A 4 mm sensor cable runs through the centre of a tilt drive, where a hollow motor shaft spins at up to 2,170 rpm, and this guard must keep the two apart. With the output flange's lower face as zero and heights in mm, the guard is held in the flange's 8 mm bore from 0 to 7.8 and turns slowly with it; the shaft's 10.5 mm bore surrounds it from 25.5 to 93, and the encoder ends at 94. Below zero a bracket leaves a 9.6 mm hole. The cable may pull sideways with 10 N at the free end, and 30 guards are needed yearly.

Thin stainless tube fits this space as supplied: 7.94 mm outside with a 0.9 mm wall. It slides into the flange with 0.06 mm for a retaining compound, and its 6.1 mm bore passes the cable easily. Stock tube may be 0.13 mm over or under size, though, so pick a length that measures 7.90 to 7.97 mm outside. It is sawn to 101 mm and deburred.

The cable rubs on the ends as the guard turns, and square edges would wear through its jacket. So both inner edges are rounded by 0.3 mm after sawing, which leaves 0.6 mm of the wall flat.

It starts 4 mm below the flange and ends 3 mm beyond the encoder, so the cable never meets the edge of the spinning shaft.

The free length is 89 mm. At 10 N the end moves 10 × 89³ / (3 × 193,000 × 125 mm⁴) = 0.1 mm, while the gap to the spinning shaft is 1.28 mm. The play in the flange matters more: 0.1 mm over 7.8 mm of bore, with the thinnest tube picked, lets the end lean by 0.1 × 93 / 7.8 = 1.2 mm. So hold the tube square to the flange while the compound cures, to within 0.5 mm at the free end. Lean and bending then take 0.6 mm of the gap, and no second support is needed.

The model, in build123d:

```python
"""Cable tube. The flange's lower face, zero in the brief, is at z = 282 here."""

from build123d import *

SIDE = Plane.XZ
TUBE_WALL = 0.9
CABLE_TUBE = 7.938
CABLE_TUBE_L = (278, 379)
MOUTH_ROUND = 0.3  # the cable rubs on both inner edges


def turned(profile, edge=0.5, mode=Mode.ADD):
    """Revolves (radius, z) points about z. Outside corners get a lead-in chamfer of edge; a third number gives a corner its own."""
    spots, points = [Vector(*p[:2]) for p in profile], []
    sense = sum(a.cross(b).Z for a, b in zip(spots, spots[1:] + spots[:1]))
    for given, before, here, after in zip(profile, spots[-1:] + spots, spots, spots[1:] + spots[:1]):
        a, b = before - here, after - here
        square = abs(a.dot(b)) < 1e-6 and b.cross(a).Z * sense > 0 and here.X > 0
        size = given[2] if len(given) > 2 else edge * (square and min(a.length, b.length) > 2.4 * edge)
        points += [here + a.normalized() * size, here + b.normalized() * size] if size else [here]
    revolve(SIDE * Face(Wire.make_polygon(points)), Axis.Z, mode=mode)


def tube(inner, outer, low, high, edge=0.5):
    turned([(inner, low), (outer, low), (outer, high), (inner, high)], edge)


with BuildPart() as part:
    tube(CABLE_TUBE / 2 - TUBE_WALL, CABLE_TUBE / 2, *CABLE_TUBE_L, 0)
    fillet(part.edges().filter_by(GeomType.CIRCLE).sort_by(SortBy.RADIUS)[:2], MOUTH_ROUND)

result = part.part
```
